- Side wall of a guard round a toothed-belt drive on a paper trolley. A flat cover, cut to match and welded to it, closes its front.
- Datum: axis of the driven pulley; u to the right, v up, depth from the trolley's wall.
- Pulleys: 82 mm over their flanges, at (0, 0) and (140, −59). The second can move 2.5 mm outward to tighten the belt. Shaft ends reach 35 mm from the wall.
- Cover: 2 mm thick, its front 45 mm from the wall.
- Three screws hold the cover to the wall at (−20, −70), (120, 30) and (205, −100). They must lie inside the guard.
- Wall edges: u = −80, v = 82 and, below the pulleys, v = −133.
- The foot of a handle, 22 mm across, stands on the wall at (250, −110).
- No fingers may reach the belt from the side.
- Eight a year; no load but knocks.

One strip of 2 mm DC01 goes all the way round, laser-cut, rolled at four corners and welded shut. Bending needs no tool of its own, which suits eight a year.

The strip is 43 mm deep, so it fills the space between the wall and the back of the cover and leaves no slot. Shaft ends stay 8 mm behind the cover.

In outline it is a four-sided shape, 320 mm wide at the bottom and 200 mm at the top. The sloping side follows the drive down to the lower pulley and still takes in the far screw. At least 17 mm remains between the sheet and the pulley flanges, also with the belt fully tightened.

Corners have 18 mm outside radius, and 25 mm at the top of the slope. The lower right one needs its radius: it passes the handle's foot with 3 mm to spare. The seam lies in the middle of the straight left side, away from the bends, where the ends meet squarely for welding.

The part in FreeCAD (millimetres):

```python
"""Rear belt guard rim.

The driven pulley's axis lies at x = 1245, z = 1150, with x to the right and z up.
y runs from the cover's front (0) back to the trolley's wall (45).
"""

import math
import FreeCAD as App
import Part
from FreeCAD import Vector

FAR = Vector(0, 1, 0)
GUARD_T = 2
TROLLEY_GUARDS = {"rear": ([(1175, 1028, 18), (1495, 1028, 18), (1375, 1228, 25), (1175, 1228, 18)], 45)}
SEAM = 0.5


def closed(runs):
    """A face bounded by three-point arcs, with straight lines between them."""
    edges = []
    for a, b in zip(runs, runs[1:] + runs[:1]):
        edges += [Part.Arc(*a).toShape(), Part.makeLine(a[-1], b[0])]
    return Part.Face(Part.Wire(edges))


def rounded(corners, inset=0):
    """A polygon in XZ; the third number rounds that corner. The inset moves the whole outline inwards."""
    spots, runs = [Vector(u, 0, v) for u, v, r in corners], []
    for k, (corner, spot) in enumerate(zip(corners, spots)):
        radius = corner[2]
        a = (spots[k - 1] - spot).normalize()
        b = (spots[(k + 1) % len(spots)] - spot).normalize()
        half = a.getAngle(b) / 2
        back = radius / math.tan(half)
        inward = (a + b).normalize()
        centre = spot + inward * (radius / math.sin(half))
        run = [spot + a * back, centre - inward * radius, spot + b * back]
        runs.append([centre + (p - centre) * ((radius - inset) / radius) for p in run])
    return closed(runs)


def rim(outline, thickness, span):
    """A strip bent round the inside of an anticlockwise outline, with its seam in the middle of the last side."""
    start, way = FAR * span[0], FAR * (span[1] - span[0])
    outer = rounded(outline).translated(start).extrude(way)
    inner = rounded(outline, thickness).translated(start).extrude(way)
    x = outline[0][0]
    middle = (outline[-1][1] + outline[0][1]) / 2
    seam = Part.makeBox(thickness + 2, span[1] - span[0] + 2, SEAM, Vector(x - 1, span[0] - 1, middle - SEAM / 2))
    return outer.cut(inner).cut(seam)


outline, depth = TROLLEY_GUARDS["rear"]
piece = rim(outline, GUARD_T, (GUARD_T, depth))

result = piece
Part.show(result)
```
